We need the part that carries a robot elbow's torque, 840 N m at peak, from the reducer to the next casting.

Datum is the reducer's output face; plus is toward the casting. The output is 118 mm across, with twelve M8 threads on an 88 mm circle. Its stationary case, 140 mm across, begins at -4, and screw heads on a 155 mm circle reach to -12. A lip seal for a 160 mm shaft runs at -4.5 to -9.5.

The casting's neck is 168 mm across. Its face is at +12, its bore 146 mm and 26 mm deep. Sixteen M8 countersunk screws enter it radially, 13.5 mm behind that face, and a 4 mm pin clocks it at 78 mm radius, midway between two screws. A cable tube, 37 mm outside and 30 mm inside, stands in the middle. The cables coil beyond it and need a free bore of 105 mm. 300 a year.

All the fits are round and share one axis, so I turn the flange from 6061-T6. A web 12 mm thick bolts to the reducer, centred by a recess 3 mm deep. At peak each M8 there carries 840 / 0.044 / 12 = 1.6 kN, which friction holds at about 11 kN of clamping.

Toward the reducer a skirt reaches to -11 mm, 1 mm short of the screw heads. The lip seal runs on it, so the flange is hard anodised. Toward the casting a 145.88 mm spigot, 24 mm long, leaves a 112 mm bore for the cables.

The sixteen radial threads lie 13.35 mm from the collar's face, 0.15 mm less than the countersinks, so the screws' cones pull the faces together. Each carries about 0.7 kN. A seat 9 mm deep takes the cable tube, with 0.06 mm for adhesive. A small hole in the rim marks the axis's zero.

CAD program (OpenSCAD, mm):

```openscad
// Output flange medium. The reducer's output face, the brief's datum, lies at z = -4; the casting is toward -z.

$fn = 96;
eps = 0.01;

out_clear = 9;  // clearance hole of an M8 screw
lead = 0.5;  // lead-in chamfer
dowel_press = 0.03;
fit = 0.04;  // play of a pilot, added to its recess
spigot_play = 0.12;  // play of a coupling's spigot, taken off the spigot
bond = 0.06;  // play of a bonded seat
lip_seal = 5;  // height and width of a thin radial shaft seal

// Coupling: a spigot in a socket, clocked by a pin and drawn home by radial countersunk screws under a rubber band
coupling_d = 168;  // collar and neck
spigot_d = 146;
depth = 24;  // of the spigot, and of the band's rebate
spigot_bore = 112;  // inside the spigot
band = 2;  // thickness of the band
screw_d = 8;
count = 16;
line = 13.5;  // from the socket's face to its screws
pin = [4, 10];
rebate_d = coupling_d - 2 * band;
pin_r = (rebate_d + spigot_d) / 4 + lead;
draw = 0.15;  // the spigot's threads lie this much nearer the collar, so that the screws' cones press it on the socket's face

tube = [38, 4];  // wire tube: diameter, wall
tube_bore = tube[0] - 2 * tube[1];
tube_foot = tube[0] - 1;

skirt_z = 7;  // the output flange runs this far inside the housing's mouth
pilot_depth = 3;  // depth of the pilots on the reducer
mark_d = 3;  // zero mark, for a gauge with two pins
mark_depth = 2;
mark_z = -5;

collar = 16;  // the output flange stands this far out of the mouth
out_z = -4;  // reducer's output face
body_d = 140;
out_d = 118;
out_pcd = 88;
out_count = 12;
web = 12;
mark = 0;  // angle of the output flange's zero mark

seal_d = coupling_d + 2;
skirt_d = seal_d - 2 * lip_seal;
web_z = out_z - web;
tube_z = web_z + pilot_depth;

// The point at a distance s from corner a toward corner b.
function toward(a, b, s) =
    let (v = [b[0] - a[0], b[1] - a[1]])
    [a[0], a[1]] + s * v / norm(v);

// A profile in which each corner given as [radius, z, size] is chamfered.
function broken(profile) =
    let (n = len(profile))
    [for (i = [0 : n - 1])
        let (p = profile[i])
        each len(p) == 3
            ? [toward(p, profile[(i + n - 1) % n], p[2]),
               toward(p, profile[(i + 1) % n], p[2])]
            : [p]];

// A blind hole below z = 0, ending in the drill's point.
module drilled(d, depth) {
    rotate_extrude()
        polygon([[0, eps], [d / 2, eps], [d / 2, -depth], [0, -depth - 0.3 * d]]);
}

// Places children on a cylinder, their z pointing outward.
module radial(d, z, angle) {
    rotate([0, 0, angle])
        translate([d / 2, 0, z])
            rotate([0, 90, 0])
                children();
}

// Radial threads through a spigot that hangs below its collar, and the pin's hole in the collar.
module spigot_holes() {
    length = (spigot_d - spigot_bore) / 2 + 3;
    for (k = [0 : count - 1])
        radial(spigot_d, -collar + draw - line, 360 * (k + 0.5) / count)
            translate([0, 0, 1 - length])
                cylinder(d = screw_d, h = length);
    translate([pin_r, 0, -collar])
        rotate([180, 0, 0])
            drilled(pin[0] - dowel_press, pin[1] / 2 + 1);
}

// The side of an output flange that faces the reducer, from the wire tube's seat out to the skirt on which the lip seal runs.
skirt = skirt_d / 2;
seat = (tube_foot + bond) / 2;
pilot = (out_d + fit) / 2;
hollow = body_d / 2 + 1;
flange_inside = [
    [tube_bore / 2, tube_z],
    [seat, tube_z],
    [seat, out_z, lead],
    [pilot, out_z],
    [pilot, out_z + pilot_depth, lead],
    [hollow, out_z + pilot_depth],
    [hollow, skirt_z, lead],
    [skirt, skirt_z, 1],
    [skirt, 0],
    [coupling_d / 2, 0, lead]
];

spigot = (spigot_d - spigot_play) / 2;
end = -collar - depth;
output_flange_profile = broken(concat(flange_inside, [
    [coupling_d / 2, -collar, lead],
    [spigot, -collar],
    [spigot, end, 1],
    [spigot_bore / 2, end, lead],
    [spigot_bore / 2, web_z],
    [tube_bore / 2, web_z, 1]
]));

difference() {
    rotate_extrude($fn = 360)
        polygon(output_flange_profile);

    for (k = [0 : out_count - 1])
        rotate([0, 0, 360 * (k + 0.5) / out_count])
            translate([out_pcd / 2, 0, web_z - eps])
                cylinder(d = out_clear, h = web + 2 * eps);

    spigot_holes();

    radial(coupling_d, mark_z, mark)
        drilled(mark_d, mark_depth);
}
```
